A prosthetic foot's cast elastomer body is too heavy if its instep is solid. This part takes up volume there, round the arm of a stiff plastic lever. Distances are ahead of the ankle bolt, heights above the floor.

- The lever's arm is 29 mm wide on top and falls at 21° toward the toes. Its lower chord is 40 to 50 mm wide, with its underside at height 17 mm, 30 mm ahead, and 8 mm at the ball. Between them are open bays on both sides of a web.
- The elastomer between lever and floor carries the wearer and must stay solid.
- Room: 25 to 140 mm ahead, 90 mm wide, up to height 55 mm, always under a closed elastomer skin.
- From about 80 mm ahead back toward the bolt, the body is hollowed out on both sides of the arm: down to height 37 mm at 67 mm ahead, and 28 mm at 45 mm. Between the hollows only a ridge about 30 mm wide rises to the arm.
- At most 20 g.
- It must stay in place while the body is poured, and bear curing at 60 °C.
- It follows the lever's small bending at each step but carries no weight.
- Quantity: 3,000 a year.

With no weight to carry, the core can be light polyurethane foam, about 17 g by estimate. It is foamed directly round the lever in a shut mould. The foam then grips the arm and ribs, and needs no separate fitting before the body is poured.

It runs from 27 to 130 mm ahead and is about 81 mm across at its widest. The section is an oval that follows the instep, highest about 83 mm ahead, where the foot has most bulk. At the rear a 21 mm wide fin fills the lever's bays, which would otherwise take heavy elastomer.

Everything under the lever is cut away. The cut also reaches 1.5 mm beside the lower chord and 2.2 mm up from its underside, so solid elastomer wraps the chord's edge. The foam at the lever's tip is stretched most and may tear locally; this is to be inspected after fatigue testing.

The model, in build123d:

```python
"""Foam core.

x = 0 is the ankle bolt in the middle of its slot, and x is negative ahead of it; z = 0 is the floor.
The keel is the lever. The plate is the ankle's metal seat, moulded into the keel, and its beam is the part buried there.
"""

import functools
import math
from bisect import bisect
from build123d import *

CORE = ((9, 6), [  # length of the round ends; rows of x, outer side, inner side, underside, widest line, top, y of the top, its lean outside and inside
    (-132, -20, 40, 12.5, 17, 22.5, 23, 1.3, -0.7),
    (-119, -30.5, 40, 11.5, 15, 29.5, 19, 0.9, -0.6),
    (-104, -41, 39.5, 11, 15, 39, 23, 1.3, 0),
    (-92, -42.5, 38.5, 10.5, 15.5, 46.5, 19, 0.7, -0.3),
    (-83, -42, 36.5, 8, 15.5, 51, 12, 0.5, -0.6),
    (-75, -41.5, 36, 7.5, 17.5, 42.5, 0, -0.1, -0.8),
    (-67, -39.5, 35.5, 9, 21.5, 33, 0, -0.7, -0.8),
    (-57, -38.5, 33, 11, 22, 29, 0, -0.4, 0.1),
    (-46, -36.5, 28.5, 12.5, 20.5, 26.5, 1, 0.1, -0.4),
    (-37, -35, 26.5, 13.5, 21, 27, 0, 0, -0.6),
])
CORE_FIN, CORE_FIN_X = 10.5, -27  # half width and rear end of the fin that fills the keel's bays inside the ridge
CORE_CLEAR, CORE_LIFT = 1.5, 2.2  # the solid sole rises round the keel's chord, so far beside it and up its edge
INLAY_SOLE_LEAN = -0.8
PLATE_L, PLATE_W, PLATE_R, PLATE_Z = 42, 26.5, 12, 53.5
WASHER_D = 25
LINING_L = 28
LINING_W = 11
LINING_Z = 41
TAIL_X, KNEE_X, DECK_Z, ARM_SLOPE = 45.5, -23.5, 58.5, 21
ARM_END_X, TIP_X, NOSE_Z = -82, -122, 17  # the arm runs on into the instep, and falls to the tip
ARM_END_Z = DECK_Z - (KNEE_X - ARM_END_X) * math.tan(math.radians(ARM_SLOPE))
CROWN_R, KNEE_R, BEVEL_W, BEVEL_H = 60, (10, 60), 2.5, 1
LAND_W, LAND_H = 2.5, 0.3  # a raised land round the plate
SEAMS = [(38, PLATE_L / 2 - 1, 1.6, 0.4), (KNEE_X - 1, -72, 0.6, 0.2)]  # on tail and arm: from x to x, width, height
DECK_TOP = [(TAIL_X, DECK_Z), (KNEE_X, DECK_Z), (ARM_END_X, ARM_END_Z), (TIP_X, NOSE_Z - 2)]
DECK_UNDER = [(TAIL_X, 54), (15, 52), (-10, 52), (KNEE_X - 2, 53), (ARM_END_X + 1, ARM_END_Z - 4.4), (TIP_X, NOSE_Z - 3)]
DECK_PLAN = [(TAIL_X, 9.5, 3), (25, 15, 40), (12, 19.5, 25), (-16.5, 19.5, 14), (-26, 14.5, 10), (TIP_X - 15, 14.5, 2)]  # x, half width, corner radius
HEEL_PLATE, BELLY_Z = (TAIL_X, 44.3), 21  # the chord's rear end, and its underside at the bolt
BLADE_X, BLADE_Z, UPTURN_X, UPTURN = -93, 8, -112, 25  # the flat under the ball, and its upturned tip
BELLY = [HEEL_PLATE, (0, BELLY_Z), (BLADE_X, BLADE_Z), (UPTURN_X, BLADE_Z), (TIP_X, BLADE_Z + (UPTURN_X - TIP_X) * math.tan(math.radians(UPTURN)))]
CHORD_TOP = [(HEEL_PLATE[0], 49.2), (0, 27), (-30, 22.7), (-88, 12.8), (UPTURN_X, 12.1), (TIP_X, NOSE_Z + 0.5)]  # thickest beside the bolt's passage
BELLY_R, CHORD_R, CHORD_EDGE = (50, 40, 15), (30, 100, 40, 10), 1.5
CHORD_PLAN = [(HEEL_PLATE[0], 17, 8), (8, 23, 50), (-22, 26, 60), (-64, 19, 80), (-92, 23.5, 40), (TIP_X, 23.5, 8)]
CHANNELS = [(-10, -88, 24, 1.2), (30, 11, 30, 1.9)]  # thin the chord where web, ribs and wall stand on it: from x to x, width, depth
CHANNEL_R = 9
GIRDER_TOP = [(TAIL_X, 54.5), (KNEE_X - 4, 54.5), (ARM_END_X, ARM_END_Z - 0.8), (TIP_X, NOSE_Z)]
GIRDER_PLAN = [(38, 8.6, 4), (12.5, 18.1, 20), (-14.5, 18.1, 20), (-28, 13.2, 20), (-45, 11, 20), (-66, 12, 6), (-77, 18.5, 10), (-90, 21, 20), (TIP_X + 2, 21, 6)]
KNOTS = [(-42, 1.7), (-62, 1.8), (-77, 2), (-96.5, 1.1), (-110.5, 1.7)]  # in chord and deck by turns: x, depth
RIBS_T = [2.8, 2.4, 3.6, 2.3]
WEB_T, BAY_FLOOR_R, KEEL_DRAFT, RIB_DRAFT = 2.6, 0.6, 1, 0.5
BAYS_R = [1.8, 0.8, 0.8, 0.8, 1.1]  # their corners, from the root: small, lest lumps stand between them
BAY_ROOF = [(8, 33), (-13, 33), (-25, 36.8), (-43.5, 36.3), (-46.8, 39.5), (-46.8, 45.1), (ARM_END_X, ARM_END_Z - 4.4), (TIP_X, NOSE_Z - 3.2)]  # it dips under the plate's beam
BAY_ENDS, BAY_SILL = (4, -115), 0.2  # the bays end so far over the chord
PASSAGE_L, PASSAGE_W = WASHER_D + 18, WASHER_D + 1  # the washer's way, at all its settings
TUBE_WALL, TUBE_FOOT = 3.7, 1.3  # the keel's wall round that passage, and its flare onto the chord


def ease(t):
    t = min(max(t, 0), 1)
    return t * t * (3 - 2 * t)


def steps(start, end, count):
    return [start + (end - start) * k / count for k in range(count)]


def along(rows, x):
    """The sizes at x, on a smooth curve through the rows."""
    x = min(max(x, rows[0][0]), rows[-1][0])
    k = min(bisect(rows, x, key=lambda row: row[0]), len(rows) - 1)
    before, a, b, after = rows[max(k - 2, 0)], rows[k - 1], rows[k], rows[min(k + 1, len(rows) - 1)]
    step = b[0] - a[0]
    t = (x - a[0]) / step
    sizes = []
    for i in range(1, len(a)):
        leaves, arrives = ((q[i] - p[i]) / (q[0] - p[0]) * step for p, q in ((before, b), (a, after)))
        sizes.append(a[i] + (b[i] - a[i]) * ease(t) + t * (1 - t) * (leaves * (1 - t) - arrives * t))
    return sizes


def round_end(distance, length):
    """The square of a section's scale, so far inside a round end of that length."""
    return 1 - max(1 - distance / length, 0) ** 2


def end_stations(tip, length, count, first=5):
    """Where the sections of a round end stand, at even angles from the first."""
    return [tip + length * (1 - math.cos(math.radians(angle))) for angle in steps(first, 90, count)]


def oval(y, outer, inner, peak, height, lean, size=1):
    """The square of an oval's height at y; negative beside it."""
    across = ((y - peak) / (inner - peak if y > peak else outer - peak)) ** 2
    return height**2 * (size - across) / (1 + lean * min(across / max(size, 1e-6), 1))


def section(height, level, x0, slant, inside, count, relief=lambda x, y: 0):
    """A closed spline in the upright plane x = x0 + slant * y, round y = inside.
    height(x, y, side) is its squared height above (side 1) or below (-1) its widest line, level(x)."""
    ends = []
    for far in (inside - 60, inside + 60):
        near = inside
        for _ in range(30):
            y = (near + far) / 2
            near, far = (y, far) if height(x0 + slant * y, y, 1) > 0 else (near, y)
        ends.append(near)
    points = []
    for turn in steps(0, 2 * math.pi, count):
        y, side = (ends[0] + ends[1]) / 2 + (ends[1] - ends[0]) / 2 * math.sin(turn), 1 if math.cos(turn) < 0 else -1
        x = x0 + slant * y
        points.append((x, y, level(x) + side * math.sqrt(max(height(x, y, side), 0)) - (relief(x, y) if side > 0 else 0)))
    return Wire([Edge.make_spline(points, periodic=True, parameters=list(range(count + 1)))])


def inlay_height(inlay, x, y, side):
    (nose, tail), rows = inlay
    outer, inner, under, widest, top, peak, *leans = along(rows, x)
    size = round_end(x - rows[0][0], nose) * round_end(rows[-1][0] - x, tail)
    return oval(y, outer, inner, peak, *((top - widest, leans[y > peak]) if side > 0 else (widest - under, INLAY_SOLE_LEAN)), size)


def inlay_loft(inlay):
    """The core's oval body, from its rows."""
    (nose, tail), rows = inlay
    start, end = rows[0][0] + nose, rows[-1][0] - tail
    stations = [*end_stations(rows[0][0], nose, 3, 40), *steps(start, end, round((end - start) / 3.5)), end, *end_stations(rows[-1][0], -tail, 3, 40)[::-1]]
    return Solid.make_loft([section(functools.partial(inlay_height, inlay), lambda x: along(rows, x)[3], x, 0, 0, 34) for x in stations])


def plan(corners, grown=0):
    """A keel outline from its half: x, half width and corner radius."""
    both = [*corners, *((x, -y, r) for x, y, r in corners[::-1])]
    with BuildSketch() as outline:
        with BuildLine():
            FilletPolyline(*((x, y) for x, y, _ in both), radius=[r for _, _, r in both], close=True)
        make_face()
        if grown:
            offset(amount=grown)
    return outline.sketch


def drafted(profile, half_width=25):
    """A sketch in the keel's middle plane, drawn to both sides with the keel's draft."""
    with BuildPart() as block:
        with BuildSketch(Plane.XZ):
            add(profile)
        extrude(amount=half_width, taper=KEEL_DRAFT)
        mirror(about=Plane.XZ)
    return block.part


def side_view(points, half_width=25):
    with BuildSketch() as profile:
        Polygon(*points, align=None)
    return drafted(profile.sketch, half_width)


def height_on(line, x):
    """z at x on a chain of straight lines that runs from heel to toe."""
    (x0, z0), (x1, z1) = next(pair for pair in zip(line, line[1:]) if pair[1][0] <= x or pair[1] == line[-1])
    return z0 + (z1 - z0) * (x - x0) / (x1 - x0)


def above_deck():
    """All that lies over the deck's underside."""
    back, top = TAIL_X + 3, DECK_Z + 5
    return side_view([(back, height_on(DECK_UNDER, back)), *DECK_UNDER[1:], (TIP_X, top), (back, top)])


def below(line, radii, lift=0):
    """The profile of all that lies under a chain of lines with round corners, lifted by so much."""
    back, front = line[0][0] + 25, line[-1][0] - 10
    points = [(x, height_on(line, x) + lift) for x in (back, *(x for x, _ in line[1:-1]), front)]
    with BuildSketch() as profile:
        with BuildLine():
            FilletPolyline(*points, radius=radii)
            Polyline(points[-1], (front, -20), (back, -20), points[0])
        make_face()
    return profile.sketch


def under_keel(lift=0):
    """All that lies below the keel's belly."""
    with BuildPart() as under:
        with BuildSketch(Plane.XZ):
            add(below(BELLY, BELLY_R, lift))
        extrude(amount=50, both=True)
    return under.part


def sole_room():
    """What the core leaves free under the keel, for the solid sole."""
    with BuildPart() as room:
        extrude(Pos(Z=-BLADE_Z) * plan(CHORD_PLAN, CORE_CLEAR), amount=DECK_Z, dir=(0, 0, 1))
        add(under_keel(CORE_LIFT), mode=Mode.INTERSECT)
    return room.part


def bolt_way():
    """The passage for bolt, washer and key, from the sole up into the plate's beam, and above it the bolt's narrower slot."""
    with BuildPart() as way:
        with BuildSketch(Plane.XY.offset(LINING_Z)):
            SlotOverall(PASSAGE_L, PASSAGE_W)
        extrude(amount=-LINING_Z, taper=-RIB_DRAFT)
        with BuildSketch(Plane.XY.offset(LINING_Z)):
            SlotOverall(LINING_L, LINING_W)
        extrude(amount=PLATE_Z - LINING_Z, taper=RIB_DRAFT)
    return way.part


def tube():
    """The outside of the keel's wall round the passage."""
    with BuildPart() as wall:
        with BuildSketch(Plane.XY.offset(PLATE_Z)):
            SlotOverall(PASSAGE_L + 2 * TUBE_WALL, PASSAGE_W + 2 * TUBE_WALL)
        extrude(amount=BLADE_Z - PLATE_Z)
    return wall.part


def tube_foot():
    """It leads the chord's pull into that wall without a notch."""
    back, front = (Vector(x, 0, z) for x, z in CHORD_TOP[1:3])
    with BuildPart() as foot:
        with BuildSketch(Plane(back, x_dir=back - front, z_dir=(back - front).cross(Vector(0, 1, 0))).offset(-1)):
            SlotOverall(*(size + 2 * (TUBE_WALL + TUBE_FOOT + 1) for size in (PASSAGE_L, PASSAGE_W)))
        extrude(amount=2 * TUBE_FOOT + 1, taper=40)
    return foot.part


@functools.cache
def core_form():
    """The core's outside, before the keel takes its room."""
    _, second, *_ = rib_lines()
    with BuildPart() as form:
        add(inlay_loft(CORE))
        add(side_view([(CORE_FIN_X, height_on(CHORD_TOP, CORE_FIN_X) - 1), (CORE_FIN_X, height_on(DECK_UNDER, CORE_FIN_X) + 1), *second], CORE_FIN))
        add(sole_room(), mode=Mode.SUBTRACT)
    return form.part


def deck():
    """The keel's upper chord: tail, platform and arm, crowned across."""
    half = DECK_PLAN[2][1] + 1
    with BuildPart() as chord:
        with BuildLine(Plane.XZ) as spine:
            FilletPolyline((TAIL_X + 1, DECK_Z), *DECK_TOP[1:-1], (BAY_ENDS[1] - 1, height_on(DECK_TOP, BAY_ENDS[1] - 1)), radius=KNEE_R)
        with BuildSketch(Plane.YZ.offset(TAIL_X + 1)):
            with Locations((0, DECK_Z - CROWN_R)):
                Circle(CROWN_R)
            with Locations((0, DECK_Z)):
                Rectangle(2 * half, 16, mode=Mode.INTERSECT)
        sweep(path=spine.wire())
        extrude(plan(DECK_PLAN), amount=DECK_Z + 2, dir=(0, 0, 1), mode=Mode.INTERSECT)
        tail = chord.faces().sort_by(Axis.X)[-1]
        chamfer(tail.edges().sort_by(Axis.Z)[-1], BEVEL_H, BEVEL_W, reference=tail)  # runs on along both sides
        add(above_deck(), mode=Mode.INTERSECT)
        with BuildSketch():
            RectangleRounded(PLATE_L + 2 * LAND_W, PLATE_W + 2 * LAND_W, PLATE_R + LAND_W)
        add(extrude(amount=DECK_Z + 2, mode=Mode.PRIVATE) & (Pos(Z=LAND_H) * chord.part))
        # a bead along the middle, on which the mould parts
        for start, end, width, height in SEAMS:
            add(side_view([(x, height_on(DECK_TOP, x) + z) for x, z in ((start, height), (end, height), (end, -1), (start, -1))], width / 2))
    return chord.part


def lower_chord():
    """Heel plate, tie and toe blade, with round edges that don't cut the body."""
    with BuildPart() as chord:
        add(drafted(below(CHORD_TOP, CHORD_R)))
        extrude(plan(CHORD_PLAN), amount=DECK_Z, dir=(0, 0, 1), mode=Mode.INTERSECT)
        add(under_keel(), mode=Mode.SUBTRACT)
        rim = chord.faces().filter_by(lambda face: abs(face.normal_at().Z) < 0.01)
        fillet(rim.edges().filter_by(Axis.Z, reverse=True), CHORD_EDGE)
    return chord.part


def belly_channels():
    """They run with the stress, and have sloping sides."""
    with BuildPart() as channels:
        for *ends, width, depth in CHANNELS:
            back, front = (Vector(x, 0, height_on(BELLY, x)) for x in ends)
            mouth = Plane((back + front) / 2, x_dir=back - front, z_dir=(back - front).cross(Vector(0, 1, 0)))
            with BuildSketch(mouth.offset(-0.5)):
                RectangleRounded((back - front).length, width, CHANNEL_R)
            extrude(amount=depth + 0.5, taper=45)
    return channels.part


def rib_lines():
    """The middle of each slanting rib; they zigzag between knots inside the chord and inside the deck."""
    knots = [(x, height_on(BAY_ROOF, x) + depth if k % 2 else height_on(CHORD_TOP, x) + BAY_SILL - depth) for k, (x, depth) in enumerate(KNOTS)]
    return list(zip(knots, knots[1:]))


def bays():
    """The outlines of the hollows between the two chords and the ribs."""
    sill = [(x, z + BAY_SILL) for x, z in CHORD_TOP]
    back, front = BAY_ENDS
    with BuildSketch() as hollows:
        Polygon(*BAY_ROOF, *sill[-2:0:-1], align=None)
        Polygon((back, 0), (back, DECK_Z), (front, DECK_Z), (front, 0), align=None, mode=Mode.INTERSECT)
        for line, thick in zip(rib_lines(), RIBS_T):
            SlotArc(Edge.make_line(*line), thick, mode=Mode.SUBTRACT)
    with BuildSketch() as rounded:
        for bay, radius in zip(hollows.faces().sort_by(Axis.X, reverse=True), BAYS_R):
            add(offset(offset(bay, -radius, mode=Mode.PRIVATE), radius, mode=Mode.PRIVATE))
    return rounded.sketch


def girder():
    """The web, and the slanting ribs that keep the arm from twisting; both run out to the tip."""
    with BuildPart() as hollows:
        with BuildSketch(Plane.XZ.offset(WEB_T / 2)):
            add(bays())
        extrude(amount=25, taper=-RIB_DRAFT)
        fillet(hollows.edges().group_by(Axis.Y)[-1], BAY_FLOOR_R)
        mirror(about=Plane.XZ)
    with BuildPart() as beam:
        add(drafted(below(GIRDER_TOP, KNEE_R)))
        extrude(plan(GIRDER_PLAN), amount=DECK_Z, dir=(0, 0, 1), mode=Mode.INTERSECT)
        add(hollows.part, mode=Mode.SUBTRACT)
    return beam.part


@functools.cache
def keel_form():
    """The keel's outside, before the plate takes its room."""
    with BuildPart() as form:
        add(deck())
        add(girder())
        add(tube())
        add(tube_foot())
        add(under_keel(), mode=Mode.SUBTRACT)
        add(lower_chord())
        add(belly_channels(), mode=Mode.SUBTRACT)
        add(bolt_way(), mode=Mode.SUBTRACT)
    return form.part


@functools.cache
def make_foam_core():
    with BuildPart() as core:
        add(core_form())
        add(keel_form(), mode=Mode.SUBTRACT)
    return core.part


result = make_foam_core()
```
